A small motor lies on its side in a gearbox and turns an upright crown gear. This part is the gear on the motor's shaft. Distances run along the shaft from the motor's front face.

- Shaft: 2 mm diameter, ends at 9 mm. The motor's bearing boss ends at 1.6 mm.
- Crown gear: nylon, 30 teeth, module 0.5, 20° pressure angle. Its teeth lie from 6.2 to 7.4 mm, and the floor between them is 3.05 mm from the shaft's axis. Its hub begins at 12.6 mm.
- Reduction 10 to 3.
- 0.7 mN·m at 10,500 rpm; about 2.7 mN·m for a second at stall.
- It must stay on the shaft without a key.
- 100,000 a year.

The reduction fixes nine teeth. At module 0.5 so small a gear is undercut and thin over its bore, so I shift the profile outward by 0.3 module, which lessens both. The root radius becomes 1.78 mm, which leaves 0.8 mm of plastic round the shaft. The tips reach 2.9 mm and clear the crown's floor by 0.15 mm.

The load is light: 2.7/2.25 = 1.2 N at the teeth in a stall. Moulded acetal carries it and runs well on nylon without much grease.

The bore is 0.04 mm under the shaft's size, for a press fit, with a 0.2 mm chamfer at the end that goes on first. The gear is 5 mm long against 1.2 mm of crown tooth. The length is there for grip on the shaft, and it gives the axial position some room. The gear is pressed on to a gauge, to stand from 3.5 to 8.5 mm; it may sit 1.1 mm nearer the motor or 0.5 mm farther out and still cover the crown's teeth with its whole bore on the shaft. It must not be pushed home against the bearing boss: there it would end at 6.6 mm, cover only 0.4 mm of the crown's teeth and rub on the boss.

The model, in build123d:

```python
"""Motor pinion. z runs along the shaft, away from the motor; z = 0 is the gear's end towards the motor, 3.5 mm from the motor's front face."""

import math
from build123d import *

MOTOR_PRESS = 0.04  # on a motor's shaft
MODULE, PRESSURE, BACKLASH, SHIFT = 0.5, 20, 0.05, 0.3  # backlash on each gear
MOTOR_TEETH = 9
SHAFT_D = 2
MOTOR_PINION_W = 5


def polar(radius, angle, centre=(0, 0)):
    return centre[0] + radius * math.cos(math.radians(angle)), centre[1] + radius * math.sin(math.radians(angle))


ORIGIN = [(0, 0)]


def polygon(points, plane=Plane.XY):
    """Sketch of a polygon; a third number rounds that corner."""
    with BuildSketch(plane) as outline:
        Polygon(*[point[:2] for point in points], align=None)
        for point in points:
            if any(point[2:]):
                fillet(outline.vertices().sort_by_distance((*point[:2], 0))[0], point[2])
    return outline.sketch


def turned(profile, places=ORIGIN, mode=Mode.ADD):
    """Revolves a profile of (radius, height) about an upright axis at each place."""
    solid = revolve(polygon(profile, Plane.XZ), Axis.Z, mode=Mode.PRIVATE)
    with Locations(*places):
        add(solid, mode=mode)


def holes(places, d, mouth, end, lead=0, mode=Mode.SUBTRACT):
    """Plain holes from the height mouth, where they may have a lead-in, to the height end."""
    entry = [(d / 2 + lead, mouth), (d / 2, mouth + math.copysign(lead, end - mouth))] if lead else [(d / 2, mouth)]
    turned([(0, mouth), *entry, (d / 2, end), (0, end)], places, mode)


def involute(angle):
    return math.tan(angle) - angle


def toothed(teeth, flank, root_r):
    """Sketch of a gear from three points (radius, half angle) of a flank; a tooth stands on +x."""
    pitch, (foot_r, foot) = 360 / teeth, flank[0]
    spot = lambda r, half, turn=0: polar(r, turn + math.degrees(half))
    root = [spot(root_r, foot), spot(root_r, -foot, pitch)] if foot_r > root_r else []
    with BuildLine(mode=Mode.PRIVATE) as tooth:
        ThreePointArc(*[spot(r, -half) for r, half in flank])
        Line(spot(flank[2][0], -flank[2][1]), spot(*flank[2]))
        ThreePointArc(*[spot(r, half) for r, half in flank[::-1]])
        Polyline(spot(foot_r, foot), *root, spot(foot_r, -foot, pitch))
    with BuildSketch() as outline:
        add(Face(Wire([edge.moved(Rot(0, 0, k * pitch)) for k in range(teeth) for edge in tooth.edges()])))
    return outline.sketch


def half_tooth(teeth, shift, r):
    """Half the angle that a spur gear's tooth spans at the radius r."""
    pitch_r, pressure = MODULE * teeth / 2, math.radians(PRESSURE)
    at_pitch = (MODULE * (math.pi / 2 + 2 * shift * math.tan(pressure)) - BACKLASH) / (2 * pitch_r)
    return at_pitch + involute(pressure) - involute(math.acos(min(pitch_r * math.cos(pressure) / r, 1)))


def spur(teeth, shift=0):
    pitch_r = MODULE * teeth / 2
    root_r, tip_r = pitch_r + MODULE * (shift - 1.25), pitch_r + MODULE * (shift + 1)
    start = max(root_r, pitch_r * math.cos(math.radians(PRESSURE)))
    if start - root_r < 0.15:
        start = root_r
    return toothed(teeth, [(r, half_tooth(teeth, shift, r)) for r in (start, (start + tip_r) / 2, tip_r)], root_r)


with BuildPart() as pinion:
    extrude(spur(MOTOR_TEETH, SHIFT), MOTOR_PINION_W)
    holes(ORIGIN, SHAFT_D - MOTOR_PRESS, 0, MOTOR_PINION_W, 0.2)

result = pinion.part
```
